Near each end of its stroke, an air cylinder's piston has to trap air and brake. You are designing its plunger, one for each face, 20,000 a year.

Measure from the piston's face, with the piston at the end of its stroke. A rubber bumper 3 mm thick with a 24 mm bore lies against the face, and the plunger must keep it there. A floating seal for a 30 mm shaft waits in the cap, its lip (28.8 mm when free) at 6.8 mm. Beyond is a 32 mm bore, its floor at 45.5 mm (rear) or 37 mm (front).

The plunger sits on a 12.94 mm stub. Outside it come an M12 washer, 24 x 2.5 mm, then at the rear a nut and stub end that together take 12.05 mm. They must miss the floor even with the bumper crushed flat. The nut clamps with 18.5 kN. Braking should last at least 20 mm.

The rear floor sets the length: 45.5 - 3 - 12.05 leaves 30.45 mm for plunger and washer together. I make the plunger 30 mm long and sink the washer into its nose, in a seat 24.2 mm across. Laid on top, the washer would take 2 mm off the cushion.

The body is 30 mm across to suit the seal. Its nose tapers to 27 mm over 4 mm, so the seal slides on gradually. The lip closes on the taper 2.4 mm behind the tip, which gives 30 - 6.8 - 2.4 = 20.8 mm of braking.

At the piston end a neck, 24 mm across and 3 mm long, passes through the bumper, and the 30 mm shoulder holds the bumper captive. The neck takes the clamping load, so the rubber does not.

It is turned from 6061-T6, which is light and leaves a smooth taper. Under the washer the stress is 18,500/298 = 62 MPa.

CAD program (OpenSCAD, mm):

```openscad
// Plunger.

$fn = 96;

EDGE = 0.5;  // chamfer on turned edges
BUMPER_T = 3;
STUB_D = 13;
PLUNGER_D = 30;
PLUNGER_L = 30;
NECK_D = 24;
TAPER_D = 27;
TAPER_L = 4;
WASHER_T = 2.5;
WASHER_SEAT_D = 24.2;

// (radius, z) points, revolved about z
rotate_extrude()
    polygon([
        // neck and body
        [STUB_D / 2 + EDGE, 0],
        [NECK_D / 2, 0],
        [NECK_D / 2, BUMPER_T],
        [PLUNGER_D / 2, BUMPER_T],
        [PLUNGER_D / 2, PLUNGER_L - TAPER_L],
        [TAPER_D / 2, PLUNGER_L],
        // washer seat
        [WASHER_SEAT_D / 2, PLUNGER_L],
        [WASHER_SEAT_D / 2, PLUNGER_L - WASHER_T],
        // bore, chamfered at both ends
        [STUB_D / 2 + EDGE, PLUNGER_L - WASHER_T],
        [STUB_D / 2, PLUNGER_L - WASHER_T - EDGE],
        [STUB_D / 2, EDGE]
    ]);
```
